- Limits a vertical arm's stroke at both ends, and carries the switch that senses the ends first.
- Datum: the front face of a 16 mm aluminium plate, at the post's centre. The arm's face slides 64.5 mm in front of it.
- Two stop heads on the arm, 10 mm across and 6 mm high, pass in line with the post. With the arm at its zero position they are centred 161 mm below and 211 mm above the datum. The arm must stop after 150 mm up and 200 mm down.
- The switch is 18 x 18 x 36 mm and lies beside the post, with its nose 55.5 mm off the plate. Its two M3 holes are 10.5 mm apart, 30 mm behind the nose.
- A stalled drive pushes with 900 N, either way.
- Dusty hall; 100 a year.

The stroke fixes the tip: 161 − 150 − 5 leaves 6 mm each side of centre, so it is 12 mm wide. A height of 62 mm clears the arm by 2.5 mm and still catches 3.5 mm of each stop head.

From the tip the flanks widen to a 44 mm foot, following the bending moment. The post is milled from 14 mm 6061 plate in one outline. Where the taper begins, the section is 12 × 14 mm and the load acts about 6 mm above it: 900 × 6.25 / 336 = 17 MPa.

The foot sees 900 N × 60 mm = 54 N m. Two M6 threads 26 mm apart, 16 mm deep, are reached through the plate from behind. The more loaded screw takes about 1.5 kN.

Two M3 threads in one flat side, 25.5 mm above the foot, put the switch's nose where it belongs. The post is anodised with its threads masked.

The model, in FreeCAD:

```python
"""Stop post. Its tip takes the lift's stalled force from a screw's head on the arm.
The plate's front face is z = 0, with z pointing off it; the arm rises along y."""

import FreeCAD as App
import Part
from FreeCAD import Vector

X = Vector(1, 0, 0)
Z = Vector(0, 0, 1)
PITCH = {3: 0.5, 4: 0.7, 5: 0.8, 6: 1, 8: 1.25, 10: 1.5, 12: 1.75, 16: 2}


def grid(us, vs):
    return [(u, v) for u in us for v in vs]


def both(size):
    return -size, size


TRACK_H = 40
MODULE = 1.5
TEETH = 20
PINION_R = MODULE * TEETH / 2
RACK_H = 20
MESH = RACK_H - MODULE + PINION_R  # from a track's face to its pinion's axis
SHIM = 1  # under each drive: made up in tenths until the pinion runs free along its whole rack
BODY_BACK = -82
BODY_T = 16
BODY_FRONT = BODY_BACK - BODY_T
Z_DRIVE_FOOT = 30  # from the lift reducer's axis
Z_DRIVE_Y = BODY_FRONT - SHIM - Z_DRIVE_FOOT
ARM_Y = Z_DRIVE_Y - MESH - TRACK_H / 2
ARM_BACK = ARM_Y + TRACK_H / 2
STOP_T = 14
STOP_FOOT = 44
STOP_TIP = 12
STOP_L = 62
STOP_SCREWS = both(13)
SWITCH_SCREWS = grid(both(5.25), [30])
SWITCH_GAP = 3
FLAG_H = 6
Z_SWITCH_Y = ARM_BACK + FLAG_H + SWITCH_GAP


def holes(shape, points, way, d, depth):
    return shape.cut([Part.makeCylinder(d / 2, depth, Vector(*p), way) for p in points])


def tapped(shape, points, way, d, depth, pitch=None):
    """Blind tapped holes, drilled three pitches deeper."""
    pitch = pitch or PITCH[d]
    shape = holes(shape, points, way, d, depth)
    return holes(shape, points, way, round(d - pitch, 1), depth + 3 * pitch)


def prism(points, span):
    """A solid within corners (y, z), between two values of x."""
    corners = [Vector(span[0], y, z) for y, z in points]
    face = Part.Face(Part.makePolygon(corners + corners[:1]))
    return face.extrude(X * (span[1] - span[0]))


flank = [(STOP_FOOT / 2, 0), (STOP_FOOT / 2, 18), (STOP_TIP / 2, STOP_L - 8), (STOP_TIP / 2, STOP_L)]
post = prism(flank + [(-y, z) for y, z in reversed(flank)], both(STOP_T / 2))
necks = [e for e in post.Edges if abs(e.CenterOfMass.z - (STOP_L - 8)) < 1e-3]
post = post.makeFillet(8, necks)
post = tapped(post, [(0, y, 0) for y in STOP_SCREWS], Z, 6, 16)
post = tapped(post, [(STOP_T / 2, u, BODY_FRONT - Z_SWITCH_Y - v) for u, v in SWITCH_SCREWS], X * -1, 3, 7)

result = post
Part.show(result)
```
